The copper layers of a converter's circuit board are too thin to gather 100 A alone. Each of two long copper planes needs a reinforcement, soldered to the bare back of the board.
- Datum: the board's terminal edge (y) and centreline (x). The board is 86 mm wide and 194 long.
- The current enters or leaves at a terminal slot that ends at y 10.2. Four circuits share it, 25 A each, at y 41, 83, 125 and 167.
- Free band on the back: x 31.5, where a soft pad ends, to the board's edge at x 43.
- The metal case lies 6.2 above the board's back and comes down to the pad at x 30.5; keep at least 3 to it.
- Loss in each reinforcement below 1.5 W, even if it carries all the current.
- Later buried in resin.
- 12,000 a year.

Copper is the obvious metal for low loss and easy soldering. A plain length of flat bar needs no tool beyond a saw and a stop, and tinning readies it for the joint.

The section is 6 x 2 mm. It stands 2 mm off the board, so 4.2 mm remain to the case above it. Centred at x 37, it keeps 2.5 mm from the pad, 3.5 from the case beside it and 3 from the board's edge.

It is 160 mm long, from y 14, just past the terminal slot, to y 174, just past the last circuit. The current falls from 100 A to 25 A in steps on the way. At 1.43 µΩ per mm, copper's value at 20 °C, the four stretches of 27, 42, 42 and 42 mm lose 0.9 W in all, before the plane takes its share. At 100 °C copper resists 1.31 times as much and the loss is 1.2 W, still below 1.5.

The model, in OpenSCAD:

```openscad
// Track strip. The origin is the middle of its terminal end, at x 37, y 14 on the board.
// z = 0 is the soldered face; the strip stands off the board's back toward -z.

$fn = 96;

STRIP_W = 6;
STRIP_T = 2;
STRIP_L = 160;

module strip() {
    translate([-STRIP_W / 2, 0, -STRIP_T])
        cube([STRIP_W, STRIP_L, STRIP_T]);
}

strip();
```
